Between the underside of a driver board and a flat aluminium heat sink, 50 x 22 mm, there is a gap of 1.0 mm, and this piece must fill it, pass up to 16 W and keep the board's live copper insulated from the metal. Measured from the sink's centre, two round steel spacers, 6 mm across, stand in the gap on the long centre line at 20 mm either side; they set its height, and the piece must not get under them. It works at about 85 °C, and 50,000 a year are needed.

Heat has to cross while current must not, and neither face is perfectly flat. A soft, ceramic-filled silicone sheet does both.

I take it 1.25 mm thick. The spacers stop the board at 1.0 mm, so the pad is always squeezed by a fifth, however hard the screws are turned.

The outline is the sink's full 50 x 22 mm, less a notch 12 mm wide and 11 mm long in each end. As cut, the notches clear the spacers by 3 mm. Open notches, unlike holes, leave no small slugs to pick out. About 836 mm² remains; at an assumed 3 W/mK, 16 W costs 0.001 / (3 × 0.000836) × 16 = 6.4 K.

Those 3 mm are for the squeezed pad. Silicone keeps its volume, so the pad spreads by 836 × 0.25 / 1.0 = 209 mm² along 188 mm of edge, 1.1 mm on average. A clearance of 0.3 mm would be enough for the pad as cut, but would let it creep between spacer and board before they meet; 3 mm also leaves room where it spreads more than the average.

Steel-rule dies bend more easily round a radius than to a point, so every corner has 1 mm.

The part in build123d (millimetres):

```python
"""Thermal pad."""

from build123d import *

SINK_L = 50
SINK_W = 22
SINK_SCREWS = (-20, 20)
PAD_T, PAD_CORNER, PAD_NOTCH = 1.25, 1, 12  # the notches clear the shims by 3 mm, as the squeezed pad spreads


def pad_outline():
    """Corners of the thermal pad, with a notch at each end for a shim."""
    end, side, notch, floor = SINK_L / 2, SINK_W / 2, PAD_NOTCH / 2, SINK_SCREWS[1] - PAD_NOTCH / 2
    half = [(end, -side), (end, -notch), (floor, -notch), (floor, notch), (end, notch), (end, side)]
    return half + [(-x, -y) for x, y in half]


with BuildPart() as pad:
    with BuildSketch() as plan:
        Polygon(*pad_outline(), align=None)
        fillet(plan.vertices(), PAD_CORNER)
    extrude(amount=PAD_T)

result = pad.part
```
